- Shows the reading of a panel voltmeter. It turns 45 degrees either way from upright and must be light and easy to see.
- Datum: the axis, and the seat (z = 0) on a 2.9 mm brass base with a 1.4 mm hub. It is cemented there.
- Dial face at z 3.55, window at z 8.05. Keep 0.5 mm from both.
- It rises through a dial opening of 8.3 mm radius, past a lever that reaches 4.8 mm from the axis on that side.
- Scale marks begin at 22 mm radius.
- Stop pegs, 1.45 mm across, stand at x ±8.3, y 7.
- Frame posts stand 5.6 mm either side of the axis; a wire passes 8.7 mm below it.
- It must balance in any position, using three brass wire coils of 0.021 g, 0.82 mm bore and 2.4 mm length, which are crimped on.
- One a meter, 200,000 a year.

Weight costs pivot friction, so this is 0.2 mm aluminium 5052, stamped and cranked in one progressive die. Only the blade is painted, in orange.

The stem is 0.5 mm wide. It rises 4.8 mm at a radius of 6.8 mm, about midway between the lever and the dial's edge. The blade then runs 1.25 mm over the dial and 3 mm under the window. It widens to 0.9 mm beyond 15.5 mm, tapers to 0.6 mm, and ends at 24 mm, across the marks.

Behind the axis is a cross with limbs 0.8 mm wide. Their section measures 0.82 mm corner to corner, which fits the coils' bore. Stem and blade pull forward with about 0.11 g·mm. One coil 5 mm down the tail gives 0.10 and the tail itself 0.01. The tail is 7.2 mm long, so the coil can slide for trimming. The side arms end at 4.7 mm, inside the posts.

CAD program (FreeCAD, mm):

```python
"""Pointer."""

import math

import FreeCAD as App
import Part
from FreeCAD import Vector

BASE_D = 2.9
POINTER_T, REACH, STEM_W, CRANK_Y, CRANK_H = 0.2, 24, 0.5, 6.8, 4.8
BLADE_FROM, BLADE_RAMP, BLADE_W, TIP_W = 15.5, 0.5, 0.9, 0.6
TAIL_L, ARM_L, ARM_W, POINTER_HOLE = 7.2, 4.7, 0.8, 1.5  # balance cross


def quarter_arc(y, z, radius, start):
    """A quarter circle about (y, z) in the YZ plane, counterclockwise from start degrees."""
    angles = [math.radians(start + step) for step in (0, 45, 90)]
    return Part.Arc(*[Vector(0, y + radius * math.cos(a), z + radius * math.sin(a)) for a in angles])


def bent_strip(t, radius, width):
    """A strip that steps up by CRANK_H at CRANK_Y; radius is that inside its bends."""
    outer = radius + t
    back, front = CRANK_Y - t / 2, CRANK_Y + t / 2
    low_y, low_z = back - radius, t + radius
    high_y, high_z = front + radius, CRANK_H - radius

    low_outer = quarter_arc(low_y, low_z, outer, 270)
    low_inner = quarter_arc(low_y, low_z, radius, 270)
    high_outer = quarter_arc(high_y, high_z, outer, 90)
    high_inner = quarter_arc(high_y, high_z, radius, 90)

    start_bottom, start_top = Vector(0, -REACH, 0), Vector(0, -REACH, t)
    end_bottom, end_top = Vector(0, 2 * REACH, CRANK_H), Vector(0, 2 * REACH, CRANK_H + t)
    curves = [
        Part.LineSegment(start_bottom, low_outer.StartPoint),
        low_outer,
        Part.LineSegment(low_outer.EndPoint, high_inner.EndPoint),
        high_inner,
        Part.LineSegment(high_inner.StartPoint, end_bottom),
        Part.LineSegment(end_bottom, end_top),
        Part.LineSegment(end_top, high_outer.StartPoint),
        high_outer,
        Part.LineSegment(high_outer.EndPoint, low_inner.EndPoint),
        low_inner,
        Part.LineSegment(low_inner.StartPoint, start_top),
        Part.LineSegment(start_top, start_bottom),
    ]
    profile = Part.Face(Part.Wire([curve.toShape() for curve in curves]))
    return profile.translated(Vector(-width / 2, 0, 0)).extrude(Vector(width, 0, 0))


def pointer_outline(height):
    """The pointer's outline, extruded to height."""
    half = [(STEM_W / 2, 0), (STEM_W / 2, BLADE_FROM), (BLADE_W / 2, BLADE_FROM + BLADE_RAMP), (TIP_W / 2, REACH)]
    arms = Part.makeBox(2 * ARM_L, ARM_W, height, Vector(-ARM_L, -ARM_W / 2, 0))
    tail = Part.makeBox(ARM_W, TAIL_L, height, Vector(-ARM_W / 2, -TAIL_L, 0))
    points = [Vector(x, y, 0) for x, y in half + [(-x, y) for x, y in reversed(half)]]
    stem = Part.Face(Part.makePolygon(points + points[:1])).extrude(Vector(0, 0, height))
    outline = Part.makeCylinder(BASE_D / 2, height).multiFuse([arms, tail, stem]).removeSplitter()
    upright = [edge for edge in outline.Edges if edge.BoundBox.ZLength > height / 2]
    return outline.makeFillet(POINTER_T / 2, upright)


pointer = (
    pointer_outline(CRANK_H + POINTER_T)
    .common(bent_strip(POINTER_T, POINTER_T, REACH))
    .cut(Part.makeCylinder(POINTER_HOLE / 2, 2 * CRANK_H, Vector(0, 0, -CRANK_H)))
    .removeSplitter()
)

result = pointer
Part.show(result)
```
